Holder for a drone's four battery cells. Datum: the pack's middle, x along the cells, y up, z to the front.
- Cells: 18.4 mm across, 65 long, 45 g each, in two rows at y ±9.85. Their inner ends are at x ±1.7.
- Metal strips, 0.2 mm thick and 8 wide, are welded to the cell ends before the cells go in from the front. At each outer end one strip joins the two rows. The left one has a 2.2 mm wide tag, at z 1.8 to 4, that rises through the holder's top to a small board glued there, where the hull's roof is higher.
- A circuit board lies across the front at z 10.4. Its 1.6 mm screws are at x 0, y 0 and at x 68.8, y 5.5.
- The hull holds the pack between stops 136.7 mm apart. Those at the right end stand only above y 14.3 and below y -16.9. The room between the stops is 41 mm high and up to 28 wide, with bevelled edges. At the left end a screw boss stands in front and one behind, about 9.3 mm from the middle.
- Hard landings stop the drone at about 500 m/s².
- A failing cell must not set the holder alight.
- Annual quantity: 60,000.

In a hard landing the cells press down with 4 × 0.045 × 500 = 90 N, and their welded strips must not carry that. So each cell is glued into its own trough, 18.7 mm wide, with a 1 mm shelf between the rows and a wall at both ends.

The middle wall is 2.8 mm thick and the end walls 1.2, which leaves 0.3 mm at each cell end for the 0.2 mm strip. Over the end walls the length is 136.5 mm, just inside the hull's stops. The right-hand screw boss stands 2.2 mm past its wall, to x 70.5, and passes between the upper and lower stops there.

The troughs are half octagons with walls of about 1 mm. They follow the cells closely, so the holder is only 40.5 mm high and 20.8 deep. With the front open, pairs of cells drop in with their strips on, and the mould needs no slides. Two 3.2 mm bosses carry the circuit board. Corners at the left end are cut back for the hull's bosses.

The material is flame-retardant PC-ABS, injection moulded.

CAD program (OpenSCAD, mm):

```openscad
// Battery sleeve. Cell holder, with a shelf between the rows and a wall at both ends of each cell

$fn = 96;
eps = 0.01;

SMALL_PILOT = 1.25;
CELL_D = 18.4;
CELL_L = 65;
ROW = 9.85;
CELL_GAP = 1.7;
CELL_END = CELL_GAP + CELL_L;
STRIP_T = 0.2;
STRIP_W = 8;
STRIP_PLAY = 0.1;
TAG_W = 2.2;
TROUGH = 9.3;
SLEEVE = 10.4;
SLEEVE_RIM = 4;
SLEEVE_END = 68.2;
BMS_SCREWS = [[0, 0], [68.8, 5.5]];
BMS_ROOTS = [-SLEEVE_RIM - 0.8, SLEEVE_RIM];
DRAFT = tan(0.6);

// A round boss along z: d across at its tip, wider toward its root.
module peg(d, root, tip) {
    translate([0, 0, root])
        cylinder(h = tip - root, r1 = d / 2 + (tip - root) * DRAFT, r2 = d / 2);
}

module bore(d, z0, z1) {
    translate([0, 0, z0]) cylinder(h = z1 - z0, d = d);
}

function ring(x0, x1, y, half, z) =
    [[x0, y - half, z], [x1, y - half, z], [x1, y + half, z], [x0, y + half, z]];

// A solid of flat faces through rings of four points, from the lowest ring up.
module faceted(rings) {
    top = 4 * (len(rings) - 1);
    polyhedron(
        points = [for (r = rings) each r],
        faces = [
            [0, 1, 2, 3],
            for (a = [0 : 4 : top - 4], k = [0 : 3])
                let (n = (k + 1) % 4) [a + k, a + 4 + k, a + 4 + n, a + n],
            [top + 3, top + 2, top + 1, top]
        ],
        convexity = 2
    );
}

// A pocket along z: length by width at its tip, larger toward its root.
module rib(length, width, root, tip) {
    faceted([for (z = [root, tip])
        let (g = (tip - z) * DRAFT)
        ring(-length / 2 - g, length / 2 + g, 0, width / 2 + g, z)]);
}

// From x0 to x1 in the pack, through levels of z and half height; its ends have draft.
module trough(x0, x1, y, levels) {
    faceted([for (l = levels)
        ring(x0 - l[0] * DRAFT, x1 + l[0] * DRAFT, y, l[1], l[0])]);
}

// The levels of a trough that is widest at its rim.
function half_octagon(size, rim) =
    let (flat = size * tan(22.5))
    [[-size, flat], [-flat, size - (rim + flat) * DRAFT], [rim, size]];

// Levels that run on past the rim, into the open front.
function opened(levels) =
    concat(levels, [[SLEEVE_RIM + eps, levels[len(levels) - 1][1]]]);

module sleeve_back() {
    for (y = [-ROW, ROW])
        trough(-SLEEVE_END, SLEEVE_END, y, half_octagon(SLEEVE, SLEEVE_RIM));
}

// The ends have draft, the long sides slope at 45 degrees.
module sleeve_front() {
    end = SLEEVE_END + SLEEVE_RIM * DRAFT;
    half = ROW + SLEEVE;
    faceted([for (z = [SLEEVE_RIM - eps, SLEEVE_RIM, SLEEVE])
        let (h = abs(z - SLEEVE_RIM))
        ring(-end + h * DRAFT, end - h * DRAFT, 0, half - h, z)]);
}

// A bed for each cell, the open front between the walls, and gaps for the end strips and the left one's tag.
module sleeve_rooms() {
    near = CELL_GAP - STRIP_T - STRIP_PLAY;
    far = CELL_END + STRIP_T + STRIP_PLAY;
    for (s = [0, 1]) mirror([s, 0, 0]) {
        for (y = [-ROW, ROW])
            trough(near, far, y, opened(half_octagon(TROUGH + 0.05, SLEEVE_RIM)));
        trough(near, far, 0, [[SLEEVE_RIM, 24], [SLEEVE + 1, 25]]);
        trough(far - 1.4, far, 0, opened([[-STRIP_W / 2 - 0.3, 3], [SLEEVE_RIM, 3]]));
    }
    trough(-far, 1.4 - far, ROW + SLEEVE,
           opened([[STRIP_W / 2 - TAG_W - 0.3, 2], [SLEEVE_RIM, 2.2]]));
}

difference() {
    union() {
        difference() {
            union() {
                sleeve_back();
                sleeve_front();
            }
            sleeve_rooms();
            // clear of the hull's screw bosses
            for (s = [0, 1]) mirror([0, 0, s])
                translate([-SLEEVE_END, 0, 0])
                    rib(6, 50, -SLEEVE - 1, -CELL_D / 2);
        }
        for (i = [0, 1])
            translate(BMS_SCREWS[i]) peg(3.2, BMS_ROOTS[i], SLEEVE);
    }
    for (at = BMS_SCREWS)
        translate(at) bore(SMALL_PILOT, SLEEVE - 4.6, SLEEVE + eps);
}
```
